A fountain pen's writer holds this piece, and the nib unit sits inside it. Zero is its seat on the barrel; plus runs toward the nib.

- Barrel: M8 x 0.5 hole, 5.5 mm deep, mouth countersunk to 8.2 mm. It is unscrewed by hand to refill.
- Nib unit: 26.95 mm long; rim 7.57 x 0.5 mm at the front, then a collar 7.25 x 2 mm and a 6.85 mm body. The last 2.75 mm carry M6.4 x 0.6, with a plain 0.5 mm end.
- A cartridge neck, 5.6 mm across, passes out of the rear.
- The cap slides over it with a 9.2 mm bore. From 24.07 mm this narrows at 45 degrees to 8.2 mm, and must stop and seal on this piece with 260 N.
- Ink and sweat are constant.
- Make 200 a year.

Its size is boxed in from both sides. The cap allows 9.2 mm, so the largest diameter is 8.8 mm; the nib unit needs a 7 mm bore, so the finger waist stops at 8 mm, with 0.5 mm of wall. There 260 N on 11.8 mm² is 22 MPa.

At 24.5 mm long, with a 0.4 mm radius on its front edge, the lip meets the cone on a smooth curve that seals. The unit's rim seats on the flat inside that radius, and a 7.35 mm mouth, 2.2 mm deep, clears its collar.

The stub is 3.5 mm long, M8 x 0.5 outside and M6.4 x 0.6 inside. At the 7.3 mm relief 0.45 mm is left between them, the weak spot in a fall. The last 1.5 mm is opened to 6.5 mm for the neck.

C360 brass is drilled in steps, turned, tapped, polished and chromed.

The part in CadQuery (millimetres):

```python
"""Grip."""

import math

import cadquery as cq

STUB_D = 8
STUB_L = 3.5
RELIEF_D = 7.3
RELIEF_W = 1.1
GRIP_L, GRIP_D, GRIP_WAIST_D, GRIP_WAIST_AT, GRIP_LAND_L, GRIP_LIP_L, GRIP_R = 24.5, 8.8, 8, 17, 6, 1, 0.4
GRIP_BORE, GRIP_BORE_L, GRIP_MOUTH_D, GRIP_MOUTH_L = 7, 23.9, 7.35, 2.2  # for a size 5 nib housing
GRIP_TAIL_D, GRIP_TAIL_L = 6.5, 1.5  # clears the shoulder of a cartridge or converter
HOUSING_THREAD = 6.4


def stub():
    """Half outline of the threaded stub below z = 0, from its end to the shoulder."""
    r, relief = STUB_D / 2, RELIEF_D / 2
    return [(relief, -STUB_L), (r, r - relief - STUB_L), (r, -RELIEF_W), (relief, -RELIEF_W), (relief, 0)]


waist, lip = (GRIP_WAIST_D / 2, GRIP_WAIST_AT), (GRIP_D / 2, GRIP_L - GRIP_LIP_L)

# The flare leaves the waist parallel to the axis
rise, flare = lip[1] - waist[1], lip[0] - waist[0]
flare_r = (rise**2 + flare**2) / (2 * flare)
flare_mid = (waist[0] + flare_r - math.sqrt(flare_r**2 - (rise / 2) ** 2), waist[1] + rise / 2)

grip = (
    cq.Workplane("XZ")
    .polyline([(0, -STUB_L), *stub(), (GRIP_D / 2, 0), (GRIP_D / 2, GRIP_LAND_L), waist])
    .threePointArc(flare_mid, lip)
    .lineTo(GRIP_D / 2, GRIP_L)
    .lineTo(0, GRIP_L)
    .close()
    .revolve(360, (0, 0), (0, 1))
    .faces(">Z").edges().fillet(GRIP_R)
)

grip = (
    grip
    .faces(">Z").workplane(origin=(0, 0, GRIP_L))
    .cboreHole(HOUSING_THREAD, GRIP_BORE, GRIP_BORE_L)
    .faces(">Z").workplane(origin=(0, 0, GRIP_L))
    .hole(GRIP_MOUTH_D, GRIP_MOUTH_L)
    .faces("<Z").workplane(origin=(0, 0, -STUB_L))
    .hole(GRIP_TAIL_D, GRIP_TAIL_L)
)

result = grip
```
